- Needed: 12 a year, one on each mine robot.
- It closes a hand hole in the flat cover of a box mast. A fitter opens it now and then to reach the leads inside.
- Datum: the middle of the hole, on the cover's outer face.
- The hole is 60 x 60 mm with 8 mm corners. The cover is 6 mm thick.
- Four M4 threads run through the cover at 38 mm to each side and 38 mm up and down.
- Other screw heads on the cover begin 58 mm to each side of the datum. An antenna begins 96 mm above it.
- It must keep out stones and splashes. The mast isn't a sealed space: its leads enter the hull through glands.
- It bears no load but knocks.

A flat plate is enough, because the mast needs a guard here and not a seal. There is no gasket to lose and no hinge to fill with grit.

The door is laser-cut from 2 mm 5052. With M4 x 8 button screws, 2 mm of sheet leaves 6 mm of thread, exactly the cover's thickness, so nothing sticks out inside among the leads.

It measures 92 x 92 mm. That puts 8 mm of metal outside each screw's centre and laps the hole by 16 mm all round, while the neighbouring screw heads stay 12 mm clear. The four holes are 4.5 mm. Corners have a 4 mm radius; the piece is tumbled to take off the laser's edge, since hands meet it, and anodised.

The model, in CadQuery:

```python
"""Mast door. x runs across, y up and z out of the cover; the origin lies on the cover's outer face, 95 mm below the middle of the hole."""

import cadquery as cq

MAST_DOOR, MAST_DOOR_T, MAST_DOOR_Z, MAST_DOOR_RIM = 92, 2, 95, 16  # over a hand hole for the leads
CLEARANCE = {2.5: 2.9, 3: 3.4, 4: 4.5, 5: 5.5, 6: 6.6, 8: 9, 10: 11}

DOOR_SCREWS = [(x * (MAST_DOOR - MAST_DOOR_RIM) / 2, MAST_DOOR_Z + z * (MAST_DOOR - MAST_DOOR_RIM) / 2) for x in (-1, 1) for z in (-1, 1)]

door = (
    cq.Workplane("XY")
    .center(0, MAST_DOOR_Z)
    .rect(MAST_DOOR, MAST_DOOR)
    .extrude(MAST_DOOR_T)
    .edges("|Z")
    .fillet(4)
)
screw_holes = cq.Workplane("XY").pushPoints(DOOR_SCREWS).circle(CLEARANCE[4] / 2).extrude(MAST_DOOR_T)

result = door.cut(screw_holes)
```
